Design the holder that lets a 3.1 g camera tilt between the two cheeks of a small drone's hood and stay where it is clamped, 30,000 a year. Distances run from the point where the tilt axis crosses the lens axis: the camera's body is 13.4 wide and 12.4 high with corners on a 16.2 mm circle, reaches 6.5 mm back, and has a notch in each side, 4.35 to 5.75 mm back, 4.3 high and 0.45 deep; in front, a lens shade, 17.7 mm across its round top and bottom and 14.2 mm wide, begins 3.9 mm ahead. Two M2 x 5 thread-forming screws come through each cheek, in arc slots that allow a tilt of 10 to 35 degrees, 8 mm above and below the axis, their heads seated 8.35 mm from the middle, and the cheeks' inner faces stand 7.4 mm out at the upper screws and 7.54 mm at the lower; a crash pulls on the camera with 9 N, and room air may be damp enough to swell some plastics.

The camera has to stay where it is clamped and survive a 9 N pull, so it must sit without play. A sleeve in PA6 is tough enough for snap tongues and formed threads. It is injection moulded along the lens axis, with two side cores for the blind screw holes.

The sleeve's front face stops the lens shade, and its outside continues the shade's 17.7 mm circle. Its sides are 0.65 mm thick. Nylon swells, so four small ribs, two above and two below, bite 0.15 mm into the camera's outline and spring the sides in on it.

Two tongues, 4 mm wide, reach back between slits, and their 0.3 mm barbs drop into the notches. Passing the camera bends each by 0.32 mm over 5.3 mm: 1.5 x 0.65 x 0.32 / 5.3² is 1.1 % strain, which nylon bears. The notches run 0.15 mm past the barbs, so along the lens axis only the sleeve's grip keeps the camera still: a crash can draw it forward by that much before the barbs catch it.

Bosses 7.36 and 7.5 mm from the middle nearly touch the cheeks, so the screws clamp without bending them much. The 1.6 mm holes end 0.5 mm past the screw tips.

CAD program (FreeCAD, mm):

```python
"""Camera bracket. A smooth sleeve that runs on flush from the camera's shade, with two screw bosses a side.
The shade stops on its front face, and two barbed tongues behind the cheeks snap into the camera's sides."""

import FreeCAD as App
import Part
from FreeCAD import Vector

CAMERA_SCREW_L = 5
TIP_ROOM = 0.5  # between a screw's tip and the floor of its hole
CAMERA_W, CAMERA_H, CAMERA_CORNER_R, CAMERA_BACK = 13.4, 12.4, 8.1, 6.5
BARREL_BACK = -3.9
SHADE_R = 8.85
CAMERA_SCREW_PITCH, CAMERA_PILOT_D = 16, 1.6  # M2 side screws, 16 mm apart
BRACKET_BOSS_D, BRACKET_BOSS_FROM, BOSS_FOOT = {1: 5, -1: 3.8}, 3.5, 4.8  # the upper and the lower boss
BRACKET_WALL, BRACKET_BACK, BRACKET_GRIP, BRACKET_DRAFT = 0.65, 1.2, 0.02, 0.04
TONGUE_W = 4
TONGUE_END = 5.6
SLIT_W = 1
BARB = 0.3
BARB_L = 1.1
GRIP_RIB_R, GRIP_RIB_BITE, GRIP_RIB_PITCH = 0.5, 0.15, 5.6
BRACKET_HALF_W = {1: 7.36, -1: 7.5}  # at the upper and the lower screw
RECESS_Y = 8.35
CAMERA_PILOT_FLOOR = RECESS_Y - CAMERA_SCREW_L - TIP_ROOM
PILOT_CAP_Y = CAMERA_PILOT_FLOOR - BRACKET_WALL  # a low cone at each boss's foot closes the screw's hole


def centred_box(x, y, z):
    return Part.makeBox(x, y, z, Vector(-x / 2, -y / 2, -z / 2))


def upright_cylinder(r, x=0, y=0):
    return Part.makeCylinder(r, 2 * CAMERA_BACK, Vector(x, y, -CAMERA_BACK))


def camera_section(grip=0.0):
    """Of the camera's body, whose corners are arcs about the lens axis."""
    section = centred_box(CAMERA_W - 2 * grip, CAMERA_H, 2 * CAMERA_BACK)
    return section.common(upright_cylinder(CAMERA_CORNER_R - grip))


def bracket_bore():
    """It grips the camera's sides and corners, and arches over its top and bottom between the bosses, so that the wall stays thin there."""
    bore = centred_box(2 * PILOT_CAP_Y - 0.2, 2 * CAMERA_CORNER_R, 2 * CAMERA_BACK)
    bore = bore.common(upright_cylinder(CAMERA_CORNER_R - BRACKET_GRIP))
    bore = bore.fuse(camera_section(BRACKET_GRIP)).removeSplitter()
    # two ribs above and two below spring the sleeve and draw its sides in, so that it still grips when the nylon has swollen
    rib_x = GRIP_RIB_PITCH / 2
    rib_y = CAMERA_H / 2 + GRIP_RIB_R - GRIP_RIB_BITE
    bore = bore.cut([upright_cylinder(GRIP_RIB_R, x, y) for x in (-rib_x, rib_x) for y in (-rib_y, rib_y)])
    # lay it along the lens axis: x to y, y to z, z to x
    return bore.rotated(Vector(0, 0, 0), Vector(1, 1, 1), 120)


inner = CAMERA_W / 2 - BRACKET_GRIP
outer = inner + BRACKET_WALL

profile = Part.makePolygon([
    Vector(BARREL_BACK, 0, 0),
    Vector(BARREL_BACK, SHADE_R, 0),
    Vector(0, SHADE_R + BRACKET_DRAFT, 0),
    Vector(BRACKET_BACK, SHADE_R + BRACKET_DRAFT / 2, 0),
    Vector(BRACKET_BACK, 0, 0),
    Vector(BARREL_BACK, 0, 0),
])
bracket = Part.Face(profile).revolve(Vector(0, 0, 0), Vector(1, 0, 0), 360)
bracket = bracket.common(centred_box(2 * CAMERA_BACK, 2 * outer, 3 * SHADE_R))

for side, half_w in BRACKET_HALF_W.items():
    r = BRACKET_BOSS_D[side] / 2
    screw_z = side * CAMERA_SCREW_PITCH / 2
    foot_z = side * BOSS_FOOT
    for way in (1, -1):
        y = way * BRACKET_BOSS_FROM
        left, right = Vector(-r, y, screw_z), Vector(r, y, screw_z)
        foot = Part.makePolygon([left, Vector(-r, y, foot_z), Vector(r, y, foot_z), right])
        arc = Part.Arc(right, Vector(0, y, screw_z + side * r), left).toShape()
        boss = Part.Face(Part.Wire(foot.Edges + [arc])).extrude(Vector(0, way * (half_w - BRACKET_BOSS_FROM), 0))

        # the screw's axis points outwards, and the cone's seam lies inside the sleeve's wall
        screw = App.Placement(Vector(0, 0, screw_z), App.Rotation(Vector(0, way, 1), 180))
        cap = Part.makeCone(CAMERA_PILOT_D / 2 + 0.2, CAMERA_PILOT_D / 2 + 1, BRACKET_BOSS_FROM - PILOT_CAP_Y, Vector(0, 0, PILOT_CAP_Y))
        cap.Placement = screw
        pilot = Part.makeCylinder(CAMERA_PILOT_D / 2, half_w, Vector(0, 0, CAMERA_PILOT_FLOOR))
        pilot.Placement = screw
        bracket = bracket.fuse(boss).fuse(cap).removeSplitter().cut(pilot)

bracket = bracket.cut(bracket_bore())

# each tongue stands between two slits
for side in (1, -1):
    slit_z = side * (TONGUE_W + SLIT_W) / 2
    bracket = bracket.cut(Part.makeBox(CAMERA_BACK, 3 * outer, SLIT_W, Vector(0, -1.5 * outer, slit_z - SLIT_W / 2)))

tongue_points = [
    (BRACKET_BACK, outer),
    (BRACKET_BACK, inner),
    (TONGUE_END - BARB_L, inner),
    (TONGUE_END - 0.3, inner - BARB),
    (TONGUE_END, inner - BARB),
    (TONGUE_END, outer),
    (BRACKET_BACK, outer),
]
tongue = Part.Face(Part.makePolygon([Vector(x, y, -TONGUE_W / 2) for x, y in tongue_points])).extrude(Vector(0, 0, TONGUE_W))
bracket = bracket.fuse([tongue, tongue.mirror(Vector(0, 0, 0), Vector(0, 1, 0))])

result = bracket.removeSplitter()
Part.show(result)
```
